The lower part of a slide-in battery case for a small quadcopter. It goes in from the rear, toward -y. In mm: x from the centreline, z above the floor.

- Cell: 20 wide, 6 high, y -9.5 to 22, on 0.4 tape. It may swell slightly.
- Socket in a narrow front end at y -15: 5.6 wide, with a flange 6.4 wide and 0.95 thick, 1.15 behind its face. The flange's lower corner at -x is notched, 0.4 wide and 0.775 high. It must take the plug's push and fit one way up only.
- A lid 0.95 thick closes the case at z 8.35, for good.
- The bay is 24.2 wide and ends above at z 9.4. Its lips carry the case from x ±11.35 outward, top z 7.3, y 5.4 to 12.6. Guides at x ±4.5 and skids at z 4.8 take the front end.
- A latch drops behind the case at y 24.3.
- Fingers must get a grip at the rear. The craft stands on z 0.
- 200,000 a year.

The cell must not be reached or crushed, so the case is rigid ABS with 1.1 mm walls, moulded and closed by ultrasonic welding. The rim carries a ridge 0.3 mm high that melts into the lid. It is broken into 3 mm lengths, which spares the cell weld energy.

The floor's top is at z 1.65, so tape and cell end 0.3 mm under the lid. That and the tape's give are the room for swelling. The underside is then 0.55 mm off the floor, which is little, but the bay's height is used up.

Wings 0.95 mm thick run on the lips with 0.1 mm of play. They are bevelled in front to find their way in. The narrow front end clears guides and skids by 0.1 mm.

Ribs behind the socket's flange take the plug's push, and a block under one corner lets the socket in one way up only. Three small ribs on each side give fingers a grip.

The model, in CadQuery:

```python
"""Battery tray."""

import math
import cadquery as cq

WALL = 0.9
DRAFT = 0.7
PLAY = 0.1
SIDES = (1, -1)
DECK_UNDER = 9.4
BESIDE_ALL = 16
LID_T, TRAY_T, PACK_UNDER, PACK_TOP, PACK_HALF, PACK_FRONT, PACK_REAR, PACK_R = 0.95, 1.1, 0.55, DECK_UNDER - PLAY, 11.3, -10.8, 24, 2.1
PACK_RIM = PACK_TOP - LID_T
DIRECTOR_H, DIRECTOR_W, DIRECTOR_L, DIRECTOR_PITCH, DIRECTORS_ALONG, DIRECTORS_ACROSS = 0.3, 0.6, 3, 4, 8, 5  # an interrupted ridge, which spares the cell weld energy
SNOUT_HALF = 4.4
SNOUT_FRONT = -15
SNOUT_UNDER = 4.9
WING_X, WING_T, WING_TO, WING_LEAD = 12, 0.95, 13.2, 2.2
GRIPS, GRIP_FIRST, GRIP_PITCH, GRIP_H = 3, 17.5, 2, 0.35
SOCKET_W = 5.6
SOCKET_FLANGE = 0.95
CONTACT_Z = (SNOUT_UNDER + TRAY_T + PACK_RIM) / 2


def both(half):
    """A whole outline from its half at +x."""
    return [*half, *((-p[0], *p[1:]) for p in reversed(half) if p[0])]


def on_side(points, side):
    return [(side * p[0], *p[1:]) for p in points]


def tan(angle):
    return math.tan(math.radians(angle))


def outline(points, workplane, inset=0.0):
    """A closed wire through the points, moved in by inset, with their corner radii."""
    ring = [cq.Vector(p[0], p[1]) for p in points]
    hand = math.copysign(1, sum(a.cross(b).z for a, b in zip(ring, ring[1:] + ring[:1])))
    corners = []
    for k, p in enumerate(points):
        come, go = (ring[k] - ring[k - 1]).normalized(), (ring[(k + 1) % len(ring)] - ring[k]).normalized()
        turn = math.atan2(come.cross(go).z, come.dot(go))
        inward = cq.Vector(0, 0, hand).cross(come + go).normalized()
        corner, convex = ring[k] + inward * (inset / math.cos(turn / 2)), math.copysign(1, turn * hand)
        r = max(p[2] - convex * inset, 0.15) if len(p) > 2 else 0
        run = r * math.tan(abs(turn) / 2)
        corners.append((corner - come * run, corner + inward * (convex * r * (1 / math.cos(turn / 2) - 1)), corner + go * run))
    sketch = workplane.moveTo(corners[-1][2].x, corners[-1][2].y)
    for start, middle, end in corners:
        sketch = sketch.lineTo(start.x, start.y)
        if (end - start).Length > 1e-6:
            sketch = sketch.threePointArc((middle.x, middle.y), (end.x, end.y))
    return sketch.close()


def drafted(points, z0, z1, inset=0.0, draft=DRAFT):
    """Feature: the outline raised or sunk from z0 to z1, narrowing by its draft."""
    first = outline(points, cq.Workplane("XY", origin=(0, 0, z0)), inset)
    last = outline(points, cq.Workplane("XY", origin=(0, 0, z1)), inset + abs(z1 - z0) * tan(draft))
    return cq.Workplane(obj=cq.Solid.makeLoft([first.val(), last.val()], True))


def along_x(profile, x0, x1):
    """Feature: a profile (y, z) extruded from x0 to x1."""
    return outline(profile, cq.Workplane("YZ", origin=(x0, 0, 0))).extrude(x1 - x0)


def along_y(profile, y0, y1):
    """Feature: a profile (x, z) extruded from y0 to y1."""
    return outline(profile, cq.Workplane("XZ", origin=(0, y0, 0))).extrude(y0 - y1)


def rectangle(x0, x1, y0, y1):
    return [(x0, y0), (x1, y0), (x1, y1), (x0, y1)]


def socket_notch():
    return rectangle(-SOCKET_W / 2 - PLAY, SOCKET_W / 2 + PLAY, SNOUT_FRONT - 1, SNOUT_FRONT + 1.5)


def wing_plan():
    return both([(PACK_HALF - 0.3, PACK_FRONT + 1), (WING_X, PACK_FRONT + 1 + WING_LEAD), (WING_X, WING_TO), (PACK_HALF - 0.3, WING_TO + 1)])


def tray_shape(inset):
    """Feature: the tray's outside, or its room inside a wall of inset."""
    return (
        drafted(both([(PACK_HALF, PACK_FRONT, 1), (PACK_HALF, PACK_REAR, 1)]), PACK_RIM, PACK_UNDER + inset, inset=inset)
        .intersect(along_y(both([(PACK_HALF - inset - 0.05, PACK_UNDER + inset, PACK_R - inset), (PACK_HALF - inset + 0.3, PACK_RIM + 2)]), PACK_FRONT - 1, PACK_REAR + 1))
        .union(drafted(both([(SNOUT_HALF, SNOUT_FRONT, 0.6), (SNOUT_HALF, PACK_FRONT + 2.5)]), PACK_RIM, SNOUT_UNDER + inset, inset=inset))
    )


def socket_clock(play):
    """The plan of the block under one corner of the socket's flange, which lets it into the tray one way up."""
    return rectangle(-SNOUT_HALF + 0.4, -SOCKET_W / 2 - play, SNOUT_FRONT + TRAY_T - 0.2, SNOUT_FRONT + TRAY_T + SOCKET_FLANGE + 0.3)


rib, floor = SNOUT_FRONT + TRAY_T + SOCKET_FLANGE + PLAY, SNOUT_UNDER + TRAY_T
side, front, rear = PACK_HALF - TRAY_T / 2, PACK_FRONT + TRAY_T / 2, PACK_REAR - TRAY_T / 2

# one length of the ridge that melts into the lid when that is welded on
director = drafted(rectangle(-DIRECTOR_W / 2, DIRECTOR_W / 2, -DIRECTOR_L / 2, DIRECTOR_L / 2), PACK_RIM, PACK_RIM + DIRECTOR_H, draft=43).val()
director_across = director.rotate(cq.Vector(0, 0, 0), cq.Vector(0, 0, 1), 90)

# Wings that run on the bay's lips from the first, with a lead-in below and beside
tray = drafted(wing_plan(), PACK_RIM, PACK_RIM - WING_T)
tray = tray.cut(along_x([(PACK_FRONT + 1, PACK_RIM), (PACK_FRONT + 2 + WING_LEAD, PACK_RIM - WING_T), (PACK_FRONT + 1, PACK_RIM - WING_T)], -BESIDE_ALL, BESIDE_ALL))
tray = tray.union(tray_shape(0))
for k in range(GRIPS):
    y = GRIP_FIRST + k * GRIP_PITCH
    tray = tray.union(drafted(both([(PACK_HALF - 0.3, y - 0.7), (PACK_HALF + GRIP_H, y - 0.25), (PACK_HALF + GRIP_H, y + 0.25), (PACK_HALF - 0.3, y + 0.7)]), PACK_RIM, PACK_UNDER + PACK_R))
tray = tray.cut(tray_shape(TRAY_T))
tray = tray.union(
    cq.Workplane("XY", origin=(0, (front + rear) / 2, 0))
    .rarray(2 * side, DIRECTOR_PITCH, 2, DIRECTORS_ALONG)
    .eachpoint(lambda loc: director.moved(loc), True)
)
tray = tray.union(
    cq.Workplane("XY", origin=(0, rear, 0))
    .rarray(DIRECTOR_PITCH, 1, DIRECTORS_ACROSS, 1)
    .eachpoint(lambda loc: director_across.moved(loc), True)
)
tray = tray.union(
    cq.Workplane("XY")
    .pushPoints(both([((side + SNOUT_HALF) / 2, front)]))
    .eachpoint(lambda loc: director_across.moved(loc), True)
)
tray = tray.union(
    cq.Workplane("XY")
    .pushPoints(both([(SNOUT_HALF - TRAY_T / 2, (SNOUT_FRONT + front) / 2)]))
    .eachpoint(lambda loc: director.moved(loc), True)
)
tray = tray.cut(drafted(socket_notch(), floor, PACK_TOP, draft=-DRAFT))
for way in SIDES:  # ribs behind the socket's flange
    tray = tray.union(drafted(on_side(rectangle(SOCKET_W / 2 + PLAY, SNOUT_HALF - 0.4, rib, rib + WALL), way), floor - 0.2, PACK_RIM, draft=0))
tray = tray.union(drafted(socket_clock(PLAY), floor - 0.2, CONTACT_Z - 0.5, draft=0))

result = tray
```
